Front half of a toy robot's left upper arm. Datum: the centre of the torso's shoulder face, on the plane between the halves. Sizes are outward/up in mm.

- The arm turns on a 10 mm hub whose axis rises outward by 4°. Its 15 mm flange starts 3.7 mm out.
- The torso's shoulder face is the end of a round socket, 30 mm across and square to the hub. The arm's inner wall stands 0.3 off it, and bears on its rim when the arm is bent outward.
- A toothed ring, 6.6 to 8.8 out, slides 0.8 along the hub but must not turn. Its 3 wide ear points forward, to 10.5 from the axis.
- The elbow pivots at 21.3/−28.5, 6 forward of the plane, splayed 10°. Its tang, centred on the plane, 19 wide and 7 deep, ends 15.5 above the pivot. Two flanges, 11.4 deep, leave a gap from 7.3 to 8.9; there only 4.2 of the tang's depth is solid.
- A side plate has tabs, 4 × 6 at the neck, at 22.9/10.5 and 26.3/−0.5.
- The rear half brings 2.3 mm screws at 13/13.5 and 17/−8.2, in wells that meet this half's bosses 3 mm forward of the plane. The screws' heads seat 1.4 mm forward of it.
- Load: 20 N sideways, 76 mm beyond the elbow.
- Indoor use; 100,000 a year.

Everything inside can be laid into an open half, so the part is a moulded ABS shell, 1.6 mm thick, with ribs along the pull.

- A rib behind the inner wall lengthens the hub's bearing to about 3.2 mm and stops just short of the flange.
- Two buttressed ribs, 3.3 mm apart, take the ring's 3 mm ear. It can slide but not turn.
- Two bulkheads hold the tang. The lower one, 1.3 mm thick, lies between the flanges and takes a pull on the forearm. The upper one holds the tang's end, 6.7 mm higher. If the lower one's edges alone took the side load, they would see about 270 N over 4.2 × 1.3 mm, or 49 MPa. ABS stands about 40 MPa, so the tang's flanges must take a good part; this place needs a test.
- Bosses 5 mm across, with 1.9 mm pilots, take the screws.

The edge has a rebate for the rear half's lip, which keeps the two in line. A round badge is sunk 0.5 mm into the front face.

The model, in CadQuery:

```python
"""Left upper arm front."""

import math
import cadquery as cq

WALL = 1.6
SEAM = 0.1  # the outer edge of each half stands back from the parting by this, and shows as a line
LIP_H, LIP_PLAY = 0.7, 0.1  # the half with the screw wells reaches this far past the parting, and seats in a rebate of the other
DRAFT, PIN_DRAFT, BORE_DRAFT = 1.5, 0.75, 0.55
RIB = 1.2
BOSS_D, PILOT_D = 5, 1.9
LINE_W, LINE_DEEP = 1, 0.5  # panel lines
SHOULDER_TILT = 4
FOREARM_AT = (22, -32.2)
FOREARM_SPLAY = 10
ELBOW_UP = 3.8
HUB_BORE = 10.2
SOCKET_R = 15
BLOCK = [(-0.9, 17.2, 3.8), (12.5, 21, 9), (20.4, 18.5, 5), (28.6, -8, 0), (1.4, -16.2, 0)]  # x, y, corner radius
BLOCK_DEPTH, BLOCK_EDGE = 15.5, 3
CUFF_AT, CUFF_TURN = (19.8, -24.2), 17
CUFF_ROWS = [(0, -12.7, 12.7, 11.5), (5.5, -13.6, 15, 12.3), (9, -14.2, 14.6, 12.6), (16, -13, 12.4, 12.8), (23, -9, 9, 12.8)]  # height, from x, to x, depth
CUFF_BAND, CUFF_BAND_DEPTH = [(4.4, -20.5), (24.4, -13.5), (22.6, -7), (20.8, -7.6), (22.1, -12.6), (3.9, -18.9)], 14  # frames a slot under the block
BADGE_AT, BADGE_D, BADGE_ARROW = (12.5, 0.5), 13.5, [(7.3, 12.8), (13.8, 12.8), (9.7, 8.6)]
UPPER_ARM_SCREWS = [(13, 13.5, 3), (17, -8.2, 3)]
PLATE_AT = (24.5, 5.25)
PLATE_TURN = 17.2
PLATE_TABS = [5.5, -6]
CLUTCH_D = 15
CLUTCH_AT = 5.8
KNUCKLE_HALF = 9.5
TANG = 7
BULKHEAD_T = 1.4
BULKHEAD_UP = 7.4
UPPER_TANG = 15.5
ARM_FULL = 3


def tan(degrees):
    return math.tan(math.radians(degrees))


def rect(x0, x1, y0, y1):
    return [(x0, y0), (x1, y0), (x1, y1), (x0, y1)]


def outline(points, z, inset=0):
    """A closed wire at height z, moved inward by inset. A third number of a point is its own corner radius."""
    turn = math.copysign(1, sum(a[0] * b[1] - a[1] * b[0] for a, b in zip(points, [*points[1:], points[0]])))
    corners = []
    for k, point in enumerate(points):
        before, here, after = (cq.Vector(p[0], p[1], z) for p in (points[k - 1], point, points[(k + 1) % len(points)]))
        a, b = (here - before).normalized(), (after - here).normalized()
        mitre = cq.Vector(0, 0, turn).cross(a + b) * (1 / (1 + a.dot(b)))
        here, radius = here + mitre * inset, point[2] if len(point) > 2 else 0
        if radius:
            convex = math.copysign(1, a.cross(b).z * turn)
            radius = max(radius - convex * inset, 0.3)
            reach = radius * math.sqrt(mitre.Length**2 - 1)
            corners.append((here - a * reach, here + mitre.normalized() * (convex * radius * (mitre.Length - 1)), here + b * reach))
        else:
            corners.append((here,))
    edges = []
    for corner, following in zip(corners, [*corners[1:], corners[0]]):
        if len(corner) == 3:
            edges.append(cq.Edge.makeThreePointArc(*corner))
        edges.append(cq.Edge.makeLine(corner[-1], following[0]))
    return cq.Wire.assembleEdges(edges)


def pad(points, z0, z1, inset=0, draft=1.0):
    """The outline at z0, drawn to z1 and narrowing by the draft."""
    return cq.Solid.makeLoft([outline(points, z0, inset), outline(points, z1, inset + abs(z1 - z0) * tan(draft))], True)


def rib(points, tip, root):
    """A rib along z: the outline at its tip, thickening toward its root."""
    return pad(points, tip, root, draft=-PIN_DRAFT)


def floor_of(inset):
    """A half body starts at the seam; the room inside it reaches past the parting."""
    return -LIP_H if inset > 0 else SEAM


def smoothed(rows, steps=24):
    """Many rows on curves that pass through the given ones and never overshoot them."""
    spans = [math.hypot(b[0] - a[0], max(abs(v - u) for u, v in zip(a[1:4], b[1:4]))) for a, b in zip(rows, rows[1:])]
    rates = [[(v - u) / h for u, v in zip(a, b)] for a, b, h in zip(rows, rows[1:], spans)]
    slopes = [rates[0], *([2 * p * q / (p + q) if p * q > 0 else 0 for p, q in zip(a, b)] for a, b in zip(rates, rates[1:])), rates[-1]]
    fine = []
    for k, h in enumerate(spans):
        for t in (i / steps for i in range(steps)):
            fine.append([(1 + 2 * t) * (1 - t) ** 2 * a + t * (1 - t) ** 2 * h * p + t * t * (3 - 2 * t) * b + t * t * (t - 1) * h * q
                         for a, b, p, q in zip(rows[k], rows[k + 1], slopes[k], slopes[k + 1])])
    return [*fine, list(rows[-1])]


def row_at(rows, y):
    a, b = next(((a, b) for a, b in zip(rows, rows[1:]) if y <= b[0]), rows[-2:])
    return [u + (v - u) * (y - a[0]) / (b[0] - a[0]) for u, v in zip(a, b)]


def inset_row(rows, y, inset):
    """The row at y, with both sides and the depth moved in square to the surface."""
    near = [(row_at(rows, y + inset * math.sin(k * math.pi / 24)), inset * math.cos(k * math.pi / 24)) for k in range(-11, 12)]
    return [y, max(r[1] + e for r, e in near), min(r[2] - e for r, e in near), min(r[3] - e for r, e in near)]


def lofted(rows, sections):
    """Lofts the sections (x, z) of the rows; they lean toward the middle, so that both ends have draft."""
    middle, lean = (rows[0][0] + rows[-1][0]) / 2, 2 * tan(1) / (rows[-1][0] - rows[0][0])
    wires = []
    for row, section in zip(rows, sections):
        points = [cq.Vector(x, row[0] + (middle - row[0]) * lean * z, z) for x, z in section]
        curve = cq.Edge.makeSpline(points, parameters=[float(i) for i in range(len(points))])
        wires.append(cq.Wire.assembleEdges([curve, cq.Edge.makeLine(points[-1], points[0])]))
    return cq.Solid.makeLoft(wires)


def sculpt(rows, full, inset=0, count=10):
    """A smooth half body through rows (y, x0, x1, depth). full: 2 is an ellipse, 6 nearly square. The room runs out at the first row."""
    fine, floor = smoothed(rows), floor_of(inset)
    y0, y1 = rows[0][0] - inset, rows[-1][0] - inset
    dense = [inset_row(fine, y0 + (y1 - y0) * k / 120, inset) for k in range(121)]
    runs = [0]
    for a, b in zip(dense, dense[1:]):
        runs.append(runs[-1] + math.hypot(b[0] - a[0], max(abs(v - u) for u, v in zip(a[1:], b[1:]))))
    rows = [row_at([[s, *row] for s, row in zip(runs, dense)], runs[-1] * k / (count - 1))[1:] for k in range(count)]
    sections = []
    for k, (y, x0, x1, depth) in enumerate(rows):
        a, b = rows[max(k - 1, 0)], rows[min(k + 1, count - 1)]
        steep = min(math.hypot(1, max(abs(b[1] - a[1]), abs(b[2] - a[2])) / (b[0] - a[0])), 4)
        section = []
        for angle in (math.pi * i / 16 for i in range(17)):
            c, s = math.cos(angle), math.sin(angle)
            reach = (abs(c) ** full + abs(s) ** full) ** (-1 / full)
            rise = (depth - floor) * s * reach
            section.append(((x0 + x1) / 2 + ((x1 - x0) / 2 - tan(DRAFT) * steep * (rise + floor)) * c * reach, floor + rise))
        sections.append(section)
    return lofted(rows, sections)


def boss(at, tip, d=BOSS_D, pilot=PILOT_D):
    """A boss that stands on a shell's inside and is cored down to its wall, with a lead-in."""
    profile = [(pilot / 2 + 0.25, 0), (d / 2 - 0.3, 0), (d / 2, 0.3), (d / 2 + 40 * tan(PIN_DRAFT), 40), (pilot / 2 - 40 * tan(BORE_DRAFT), 40), (pilot / 2, 0.3)]
    return cq.Workplane("XZ", origin=(at[0], at[1], tip)).polyline(profile).close().revolve(360, (0, 0, 0), (0, 1, 0)).val()


HUB = cq.Location((0, 0, 0), (0, 0, 1), SHOULDER_TILT)  # within the shoulder's frame
CUFF = cq.Location((*CUFF_AT, 0), (0, 0, 1), CUFF_TURN)
FOREARM = cq.Location((*FOREARM_AT, 0), (0, 0, 1), FOREARM_SPLAY)
SHOULDER_PLATE = cq.Location((*PLATE_AT, 0), (0, 0, 1), PLATE_TURN)


def upper_arm_form(inset=0):
    block = cq.Workplane(obj=pad(BLOCK, floor_of(inset), BLOCK_DEPTH - inset, inset)).faces(">Z").edges().fillet(BLOCK_EDGE - inset)
    return block.union(sculpt(CUFF_ROWS, ARM_FULL, inset).moved(CUFF))


def bulkhead(low):
    """A wall across the arm, this far above the elbow's axis."""
    return rib(rect(-18, 18, ELBOW_UP + low + 0.05, ELBOW_UP + low + BULKHEAD_T - 0.05), -2, 20).moved(FOREARM)


def tang_notch(low, high):
    return pad(rect(-KNUCKLE_HALF - 0.1, KNUCKLE_HALF + 0.1, ELBOW_UP + low, ELBOW_UP + high), -1, TANG / 2 + 0.05).moved(FOREARM)


def upper_arm_notches():
    r = HUB_BORE / 2
    hub_bore = (
        cq.Workplane("YZ", origin=(-1, 0, 0))
        .moveTo(-r, 0)
        .threePointArc((0, r), (r, 0))
        .lineTo(r + 0.05, -2 * LIP_H)
        .lineTo(-r - 0.05, -2 * LIP_H)
        .close()
        .extrude(CLUTCH_AT)
    )
    return [hub_bore.val().moved(HUB), tang_notch(BULKHEAD_UP - 0.6, UPPER_TANG + 0.3),
            *[pad(rect(-WALL - 0.6, 1, y - 2.1, y + 2.1), -1, 3.1).moved(SHOULDER_PLATE) for y in PLATE_TABS]]


def upper_arm():
    band = (
        cq.Workplane("XY", origin=(0, 0, 5))
        .polyline(CUFF_BAND)
        .close()
        .extrude(CUFF_BAND_DEPTH + 1 - 5)
        .intersect(cq.Workplane(obj=sculpt(CUFF_ROWS, ARM_FULL).moved(cq.Location((0, 0, CUFF_BAND_DEPTH - CUFF_ROWS[2][3])) * CUFF)))
    )
    arm = upper_arm_form().union(band)

    ring = cq.Workplane("XY", origin=(*BADGE_AT, BLOCK_DEPTH)).circle(BADGE_D / 2 + LINE_W / 2).circle(BADGE_D / 2 - LINE_W / 2).extrude(-LINE_DEEP)
    arrow = cq.Solid.extrudeLinear(outline(BADGE_ARROW, BLOCK_DEPTH, -0.2), [outline(BADGE_ARROW, BLOCK_DEPTH, LINE_W - 0.2)], cq.Vector(0, 0, -LINE_DEEP))
    arm = arm.cut(ring).cut(arrow)

    inside = [rib(rect(0.8, CLUTCH_AT - 2.35, -7.5, 7.5), -2, 20).moved(HUB), bulkhead(BULKHEAD_UP), bulkhead(UPPER_TANG - BULKHEAD_T)]
    inside.append(rib(rect(0.8, CLUTCH_AT + 1, SOCKET_R - 4.2, SOCKET_R - 4.2 + RIB), -2, 20).moved(HUB))  # backs the wall where it bears on the socket's rim
    key = [(0, 1.65), (5.5, 1.65), (5.5, 1.65 + RIB), (1.6 + RIB, 1.65 + RIB), (1.6 + RIB, 7), (1.6, 7), (1.6, 1.65 + RIB), (0, 1.65 + RIB)]  # a buttressed rib on each side of the detent ring's ear
    inside += [rib([(CLUTCH_AT + x, side * y) for x, y in key], CLUTCH_D / 2 + 0.3, 20).moved(HUB) for side in (-1, 1)]
    inside += [boss(screw, screw[2]) for screw in UPPER_ARM_SCREWS]
    room = upper_arm_form(WALL).val().cut(*inside).clean()
    arm = arm.cut(cq.Workplane(obj=room))

    # the room for the other half's lip
    slab = cq.Workplane("XY", origin=(0, 0, -SEAM)).box(200, 200, LIP_H + SEAM, centered=(True, True, False))
    arm = arm.cut(upper_arm_form((WALL - LIP_PLAY) / 2).intersect(slab))

    for notch in upper_arm_notches():
        arm = arm.cut(cq.Workplane(obj=notch))
    return arm


result = upper_arm()
```
